- Carries the motor's magnet ring and the encoder's code ring in a robot's last joint, and turns the reducer's input.
- Datum: end face of the reducer's input hub, which is 22 mm across and 4.9 long, with six M2 threads on a 17.5 mm circle. The hub is the only support.
- Magnet ring: bore 26, from 4 to 12 behind the datum; the stator round it has a bore of 35.
- Code ring: bore 25.03, from 24 to 28.
- A tube of 12.5 mm for cables runs right through. It turns with the tool flange, at a fiftieth of the shaft's speed.
- 0.25 N m at up to 4,000 rpm.
- 12 a year.

With no bearing of its own, the shaft must sit true on the hub. A recess of 22.02 mm, 3 deep, centres it there, and a 4 mm web takes six M2 × 8 screws, which leaves 4 mm of thread in the hub. At 0.25 N m each screw sees about 5 N.

It is turned from C45, 31 mm long, with the recess, its floor and both ring seats cut in one chucking so that the rings run true to the hub. The bore behind the web follows from the other end. The magnet ring is bonded on 25.97 mm against a 30 mm shoulder, which places it at 4. The code ring is bonded on 25 mm.

Behind the web the shaft is bored to 21.8 mm, so that the screw heads and a key can get in. The web's own 14 mm bore clears the cable tube by 0.75 mm all round.

The model, in FreeCAD:

```python
"""Rotor shaft 14. The end face of the reducer's input hub, the datum, lies on z = -25, and behind it is toward -Z."""

import math
import FreeCAD as App
import Part
from FreeCAD import Vector

DOWN = Vector(0, 0, -1)
CAP_HEAD = {2: (3.8, 1.5)}
BOND = 0.03

# A joint cartridge. The reducer's flange lies on z = 0, its output looks up, and the motor hangs below.
output = 14  # height
bore, length = 14, 40  # shaft
hub, pcd, m = 22, 17.5, 2  # the input end: diameter, screw circle, thread
stack, windings, rotor_bore = 8, 16, 26  # motor: stack, length over the windings, rotor bore

input_end = output + 1 - length
stack_top = input_end - 4
stack_end = stack_top - stack
floor = stack_end - (windings - stack) / 2 - 3
can_end = floor - 4
back = can_end
shaft_end = back - 5
ring_seat = rotor_bore - 1


def half_section(points):
    """Half a section about Z, through (diameter, z)."""
    corners = [Vector(p[0] / 2, 0, p[1]) for p in points]
    return Part.Face(Part.makePolygon(corners + corners[:1]))


def ring(d, count, z=0):
    turns = [math.radians(360 * k / count) for k in range(count)]
    return [Vector(d / 2 * math.cos(t), d / 2 * math.sin(t), z) for t in turns]


top, rotor, hollow = input_end + 3, rotor_bore - BOND, pcd + CAP_HEAD[m][0] + 0.5
steps = [
    (rotor_bore + 4, top),
    (rotor_bore + 4, stack_top),
    (rotor, stack_top),
    (rotor, back - 1),
    (ring_seat, back - 1),
    (ring_seat, shaft_end + 0.3),
    (ring_seat - 0.6, shaft_end),
]
inside = [
    (hollow, shaft_end),
    (hollow, stack_top),
    (bore, stack_top),
    (bore, input_end),
    (hub + 0.02, input_end),
    (hub + 0.02, top - 0.3),
    (hub + 0.62, top),
]
shaft = half_section(steps + inside).revolve(Vector(0, 0, 0), Vector(0, 0, 1), 360)
shaft = shaft.cut([Part.makeCylinder((m + 0.2) / 2, 4, p, DOWN) for p in ring(pcd, 6, input_end)])

result = shaft
Part.show(result)
```
